- Joins a robot's upper arm to its forearm, and houses the forearm's roll motor.
- Datum: x along the forearm, y along the elbow axis, from where the two cross.
- Elbow reducer's output: face at y = 117, 126 across, spigot 84 × 3, twelve M8 on a 102 circle. Peak 1030 N m.
- Cables enter through it in a 40 mm tube.
- Roll reducer's output: face at x = 138, 97 across, twelve M5 threads on a 72 circle. Its body, 147 across, turns from x = 142 to 163. A 56 hub passes through the middle. Peak 137 N m.
- Motor: 60 square, 125 long, axis 65 to the -y side, fitted from behind. Its plate stands on four posts with M4 studs, at y = ±24 and z = ±57.
- Behind: a cap on four M6 at ±88, and a circuit board with M4 at 44 × 88 spacing.
- Upper arm begins at y = 120.
- Light, since other joints carry it.
- 24 a year.

The part is a hollow box with two precise faces at right angles. Milled from solid it would be mostly chips. At 24 a year a sand casting in A356 with one core pays.

The box is 226 mm square with walls of about 8 mm, and narrows to a round nose. The core leaves through a 139 × 148 mm window at the back, which later admits the motor. The window is set toward -y, so the wall on the other side can carry the board.

At y = 117 a pad takes the reducer in an 84 mm recess. Its M8 threads are 22 mm deep in the soft metal. At 12.5 kN each, friction holds 12 × 12.5 × 0.15 × 0.051 = 1.15 kN m, a thin margin over 1030 N m.

The nose surrounds the roll reducer with a 150 mm bore, 1.5 mm clear of its turning body. A 14 mm wall behind carries the output, with a 60 mm hole for the hub.

The model, in CadQuery:

```python
"""Elbow."""

import math
import cadquery as cq

CLEAR = {3: 3.4, 4: 4.5, 5: 5.5, 6: 6.6, 8: 9, 10: 11, 12: 13.5, 16: 17.5, 20: 22, 24: 28}
LEAD_IN = 0.5
PUSH_FIT = 0.02
STOCK, DRAFT = 3, math.tan(math.radians(1.5))  # on castings
PRINT = 40  # length of a core print
CYCLO_OUT, CYCLO_PILOT, CYCLO_OUT_PCD, CYCLO_OUT_M, CYCLO_OUT_N = 126, 84, 102, 8, 12
CYCLO_PILOT_H = 3
WAVE_OD, WAVE_M, WAVE_N, WAVE_OUT, WAVE_OUT_Z, WAVE_OUT_PCD = 147, 5, 12, 97, 25, 72  # its bearing takes 580 N m of tilt
WAVE_PILOT_H = 3
GAP = 3  # between two links
ELBOW_TUBE_D = 40
UPPER_IN = 120
ELBOW_HALF, ELBOW_R, ELBOW_REAR, ELBOW_TAPER, ELBOW_NOSE, NOSE_HALF = 113, 40, 100, 100, 160, 82
ELBOW_PAD_Y = UPPER_IN - GAP
NOSE_WALL = 14
A4_BORE = 60
A4_LAND_D = 84
ROOT_X = ELBOW_NOSE + GAP
A4_SEAT_X = ROOT_X - WAVE_OUT_Z
A4_LAND_X = A4_SEAT_X - NOSE_WALL
BOARD_PITCH = (44, 88)
ELBOW_BOARD_Y = 70


def along_x(x):
    return cq.Workplane("YZ", origin=(x, 0, 0))


def along_y(y):
    return cq.Workplane("ZX", origin=(0, y, 0))


def section(half, r):
    """A cast link's cross section, with draft both ways from the parting at y = 0."""
    side = half - half * DRAFT
    points = [(-half, -side), (0, -half), (half, -side), (half, side), (0, half), (-half, side)]
    return cq.Sketch().polygon(points + points[:1]).vertices("<X or >X").fillet(r).reset()


def lofted(*rows):
    """A ruled solid through the sections (x, half, radius)."""
    sections = [section(half, r).moved(cq.Location((0, 0, x))) for x, half, r in rows]
    return cq.Workplane("YZ").placeSketch(*sections).loft(ruled=True)


def elbow_blank():
    body = lofted(
        (-ELBOW_REAR - STOCK, ELBOW_HALF, ELBOW_R),
        (ELBOW_TAPER, ELBOW_HALF, ELBOW_R),
        (ELBOW_NOSE + STOCK, NOSE_HALF, NOSE_HALF - 8),
    )
    return body.union(along_y(0).circle((CYCLO_OUT + 8) / 2).extrude(ELBOW_PAD_Y + STOCK))


def elbow_core():
    inside = ELBOW_HALF - 8
    core = lofted(
        (14 - ELBOW_REAR, inside, ELBOW_R - 8),
        (ELBOW_TAPER - 2, inside, ELBOW_R - 8),
        (A4_LAND_X - STOCK, inside - 11, ELBOW_R + 4),
    )
    rear_print = (
        along_x(-ELBOW_REAR - PRINT)
        .center((41 - 98) / 2, 0)
        .rect(41 + 98, 2 * 74)
        .extrude(ELBOW_REAR + PRINT)
        .edges("|X")
        .fillet(16)
    )
    nose_x = A4_SEAT_X + WAVE_PILOT_H + STOCK
    return (
        core.cut(along_y(ELBOW_PAD_Y - 22).circle(CYCLO_OUT / 2).extrude(22))
        .union(rear_print)
        .union(along_x(0).circle(A4_BORE / 2 - STOCK).extrude(ELBOW_NOSE))
        .union(along_x(nose_x).circle((WAVE_OD - STOCK) / 2).extrude(ELBOW_NOSE + PRINT - nose_x))
    )


machined = (
    cq.Workplane("XY")
    .box(ELBOW_REAR + ELBOW_NOSE, 200 + ELBOW_PAD_Y, 400, centered=(False, False, True))
    .translate((-ELBOW_REAR, -200, 0))
)
elbow = elbow_blank().cut(elbow_core()).intersect(machined)

# pilot and tube seats in the pad, each with its lead-in
pilot_r, tube_r = CYCLO_PILOT / 2, ELBOW_TUBE_D / 2
pilot_y = ELBOW_PAD_Y - CYCLO_PILOT_H - 1
pad_bore = (
    cq.Workplane("XY")
    .polyline([
        (0, ELBOW_PAD_Y),
        (pilot_r + LEAD_IN, ELBOW_PAD_Y),
        (pilot_r, ELBOW_PAD_Y - LEAD_IN),
        (pilot_r, pilot_y),
        (tube_r + LEAD_IN, pilot_y),
        (tube_r, pilot_y - LEAD_IN),
        (tube_r, ELBOW_PAD_Y - 22),
        (0, ELBOW_PAD_Y - 22),
    ])
    .close()
    .revolve(360, (0, 0, 0), (0, 1, 0))
)
pad_bolts = (
    along_y(ELBOW_PAD_Y - 22)
    .polarArray(CYCLO_OUT_PCD / 2, 180 / CYCLO_OUT_N, 360, CYCLO_OUT_N)
    .circle(CYCLO_OUT_M / 2)
    .extrude(22)
)
elbow = elbow.cut(pad_bore).cut(pad_bolts)

# stepped bore in the nose
nose_r, seat_r = (WAVE_OD + GAP) / 2, (WAVE_OUT + PUSH_FIT) / 2
mouth_x = A4_SEAT_X + WAVE_PILOT_H
nose_bore = (
    cq.Workplane("XY")
    .polyline([
        (ELBOW_NOSE, 0),
        (ELBOW_NOSE, nose_r),
        (mouth_x, nose_r),
        (mouth_x, seat_r + LEAD_IN),
        (mouth_x - LEAD_IN, seat_r),
        (A4_SEAT_X, seat_r),
        (A4_SEAT_X, A4_BORE / 2),
        (A4_LAND_X, A4_BORE / 2),
        (A4_LAND_X, A4_LAND_D / 2),
        (A4_LAND_X - 2 * STOCK, A4_LAND_D / 2),
        (A4_LAND_X - 2 * STOCK, 0),
    ])
    .close()
    .revolve(360, (0, 0, 0), (1, 0, 0))
)
nose_bolts = (
    along_x(A4_LAND_X)
    .polarArray(WAVE_OUT_PCD / 2, 180 / WAVE_N, 360, WAVE_N)
    .circle(CLEAR[WAVE_M] / 2)
    .extrude(NOSE_WALL)
)
plate_bolts = (
    along_x(A4_LAND_X - STOCK)
    .rarray(2 * 24, 2 * 57, 2, 2)
    .circle(4 / 2)
    .extrude(ELBOW_NOSE - A4_LAND_X + STOCK)
)
elbow = elbow.cut(nose_bore).cut(nose_bolts).cut(plate_bolts)

# cap and board bolts in the rear wall
cap_bolts = along_x(-ELBOW_REAR).rarray(176, 176, 2, 2).circle(6 / 2).extrude(14)
board_bolts = (
    along_x(-ELBOW_REAR)
    .center(ELBOW_BOARD_Y, 0)
    .rarray(*BOARD_PITCH, 2, 2)
    .circle(4 / 2)
    .extrude(14)
)
result = elbow.cut(cap_bolts).cut(board_bolts)
```
